MIG torches with a 16 mm neck have to be held in a hinged clamp whose bore is 19 mm and whose height is 20 mm, and this sleeve fills the difference. The clamp opens sideways and squeezes with about 2 kN, the neck reaches 110 °C and should not touch the clamp's metal, and the sleeve has to stay in place along the axis while a torch is pushed through, yet come out by hand so that a 19 mm neck can be fitted instead. Allow for 200 a year.

Heat and squeeze together rule out common soft plastics. Phenolic laminate stays hard at 110 °C and insulates as well. The pressure is low: 2,000 N / (16 × 20 mm) = 6.3 MPa.

With 16 mm inside and 19 mm outside, the wall is 1.5 mm. A closed ring would carry part of the squeeze itself, so the sleeve is slit along its length. The 1.5 mm slit lets its diameter shrink by almost 0.5 mm, enough to close on a worn or undersized neck.

A flange at each end, 20.6 mm across and 1.5 mm thick, holds it along the axis. They stand 20.2 mm apart, 0.1 mm clear on each side of the clamp. Two flanges are possible because the clamp opens sideways, and the sleeve is laid in and lifted out with no tool.

Turning from tube or rod and one saw cut make it, with no mould.

The model, in OpenSCAD:

```openscad
// Torch sleeve. Slit, so that the jaw squeezes it onto the neck; without it the holder takes a neck of 19.

$fn = 96;

SLIT = 1.5;
HOLDER_T = 20;
HOLDER_BORE = 19;
NECK = 16;

waist = HOLDER_T / 2 + 0.1;
end = HOLDER_T / 2 + 1.6;
edge = 0.2;
collar = HOLDER_BORE + 1.6;
eps = 0.01;

module sleeve() {
    rotate_extrude()
        polygon([
            [NECK / 2, -end],
            [collar / 2 - edge, -end],
            [collar / 2, -end + edge],
            [collar / 2, -waist - edge],
            [collar / 2 - edge, -waist],
            [HOLDER_BORE / 2, -waist],
            [HOLDER_BORE / 2, waist],
            [collar / 2 - edge, waist],
            [collar / 2, waist + edge],
            [collar / 2, end - edge],
            [collar / 2 - edge, end],
            [NECK / 2, end]
        ]);
}

difference() {
    sleeve();
    translate([-SLIT / 2, -HOLDER_BORE, -end - eps])
        cube([SLIT, HOLDER_BORE, 2 * (end + eps)]);
}
```
